- Sole between a prosthetic foot's forefoot spring and the floor of its soft cover.
- Datum: leg axis x = 0, toes −x, ground z = 0.
- Spring: underside level at z = 9 from its tip, x = −152, to x = −126, then curving up on a 70 mm radius to a 22.5° slope. Tip 2.2 mm thick. Half width 14.5 mm at the tip, 28 at x = −125, corners rounded 13 and 40 mm. This outline is taken at z = 0; going up, the edge leans in from it by 1°.
- A 3 mm slit divides the spring on its centre line from the tip to x = −104.5; the halves move separately.
- Cover's floor: flat, z = 5.5.
- Push-off: 1,230 N centred at x = −145, 20° to the leg, which makes 420 N of thrust along the sole; 2 million steps.
- The cover must pull off without the pad. Wet, −20 to 50 °C. 1,500 a year.

The pad must spread 1,230 N, pass on 420 N of thrust and let the two toe halves work apart. Natural rubber of 70 Shore A does this as one pressing, bonded to the spring so that it stays when the cover comes off.

It is 3.5 mm thick under the level tip. Behind that its top follows the spring's curve, to nearly 10 mm at x = −97, so the ball rolls on rubber the whole way. The underside is flat, to match the floor, and is also the mould's parting face.

Ahead of x = −136 a 1.66 mm lip wraps the spring's tips. The thrust then presses rubber against the tip's edge and doesn't load the bond in shear alone. The spring's slit is carried right through the pad; uncut rubber would tie the halves together. The pad is 49 mm wide, a little narrower than the spring.

CAD program (CadQuery, mm):

```python
"""Toe pad.

The keel is the forefoot spring. Behind the pad a heel leaf is bolted under it, and at the leg axis
it is clamped between an ankle adapter and a backing plate. Their sizes serve here only to place the keel's curve.
"""

import math
import cadquery as cq

BALL_T = 5.5
TONGUE_SLOPE = 20
TONGUE_T = 11
HOLE_X = -34.5
HOLE_Z = 60
EDGE_DRAFT = 1
KEEL_Z, KEEL_SLOPE = 57, 22.5
SEAT_R = 50  # where the level seat turns into the slope
KEEL_ROOT_T, KEEL_TOE_T = 5.8, 2.2  # ahead of the clamp and at the tip
ROOT_TAPER, TOE_TAPER = 2, 1.4  # the keel thins at these angles from its root to the bolts, and from the ball to its tip
KEEL_TIP_X, BALL_Z, BALL_R = -152, 9, 70  # the keel lies level on the toe pad
JOINT_X = -82
KEEL_PLAN = [(-45, 27), (-125, 28), (KEEL_TIP_X, 14.5)]  # x, half width of the forefoot
KEEL_TIP_R = 13
SLIT_W, SLIT_END_X = 3, -106  # lets the toe follow uneven ground; it ends in the full thickness of the ball
PAD_END_X, PAD_HALF, PAD_R = -97, 24.5, 10  # 70 Shore A; a sole under the whole forefoot
PAD_LIP, PAD_LIP_X = 1.5, -136  # its lip wraps the keel's tips and takes the thrust of push-off


def sin(degrees):
    return math.sin(math.radians(degrees))


def cos(degrees):
    return math.cos(math.radians(degrees))


def tan(degrees):
    return math.tan(math.radians(degrees))


def sloped(x, z, degrees):
    """A plane through (x, 0, z) that rises toward the heel."""
    return cq.Plane((x, 0, z), (cos(degrees), 0, sin(degrees)), (-sin(degrees), 0, cos(degrees)))


FLOOR = sloped(HOLE_X, HOLE_Z, TONGUE_SLOPE)  # of two scallops in the adapter's upper side
SEAT = FLOOR.toWorldCoords((0, 0, -TONGUE_T))  # the adapter's seat curves down to this slope
SEAT_KNEE_X = SEAT.x + (KEEL_Z - SEAT.z) / tan(TONGUE_SLOPE)
SEAT_BEND_X = SEAT_KNEE_X + SEAT_R * tan(TONGUE_SLOPE / 2)  # where adapter and keel leave the level
SHANK_SLOPE = KEEL_SLOPE + ROOT_TAPER
SHANK = sloped(SEAT_BEND_X - SEAT_R * tan(SHANK_SLOPE / 2), KEEL_Z, SHANK_SLOPE)  # the keel's upper face ahead of the seat
ROOT = SHANK.toWorldCoords((-SEAT_R * tan(SHANK_SLOPE / 2), 0, -KEEL_ROOT_T))  # its underside runs straight from here to the ball
JOINT_Z = ROOT.z + (JOINT_X - ROOT.x) * tan(KEEL_SLOPE)

BALL_X = JOINT_X - (JOINT_Z - BALL_Z) / tan(KEEL_SLOPE)  # where the level and the slope would cross
BALL_REACH = BALL_R * tan(KEEL_SLOPE / 2)
FRONT_X = KEEL_TIP_X - 10  # clear of the pad's front


def keel_plan(margin):
    """The forefoot's outline, grown by a margin, as an upright block."""
    corners = KEEL_PLAN + [(x, -y) for x, y in KEEL_PLAN[::-1]]
    return (
        cq.Workplane("XY")
        .polyline(corners)
        .close()
        .offset2D(margin, "intersection")
        .extrude(KEEL_Z)
        .edges("|Z and <X")
        .fillet(KEEL_TIP_R + margin)
    )


def toe_top(x):
    """Height of the keel's upper face near its tip."""
    return BALL_Z + KEEL_TOE_T + (x - KEEL_TIP_X) * tan(TOE_TAPER)


# Level under the toe, then up along the keel's underside
sole = (
    cq.Workplane("XZ")
    .moveTo(FRONT_X, BALL_T)
    .lineTo(FRONT_X, BALL_Z)
    .lineTo(BALL_X - BALL_REACH, BALL_Z)
    .tangentArcPoint(
        (BALL_X + BALL_REACH * cos(KEEL_SLOPE), BALL_Z + BALL_REACH * sin(KEEL_SLOPE)),
        relative=False,
    )
    .lineTo(JOINT_X, JOINT_Z)
    .lineTo(JOINT_X, BALL_T)
    .close()
    .extrude(50, both=True)
)

# The lip is flush with the keel's upper face
lip = (
    cq.Workplane("XZ")
    .polyline([
        (FRONT_X, BALL_Z),
        (PAD_LIP_X, BALL_Z),
        (PAD_LIP_X, toe_top(PAD_LIP_X)),
        (FRONT_X, toe_top(FRONT_X)),
    ])
    .close()
    .extrude(50, both=True)
    .cut(keel_plan(-BALL_Z * tan(EDGE_DRAFT)))
)

outline = (
    cq.Workplane("XY")
    .center(PAD_END_X - 50, 0)
    .rect(100, 2 * PAD_HALF)
    .extrude(KEEL_Z)
    .edges("|Z and >X")
    .fillet(PAD_R)
    .intersect(keel_plan(PAD_LIP))
)

slit = (
    cq.Workplane("XY")
    .center(KEEL_TIP_X, 0)
    .slot2D(2 * (SLIT_END_X - KEEL_TIP_X) + SLIT_W, SLIT_W)
    .extrude(KEEL_Z)
)

result = sole.union(lip).intersect(outline).cut(slit)
```
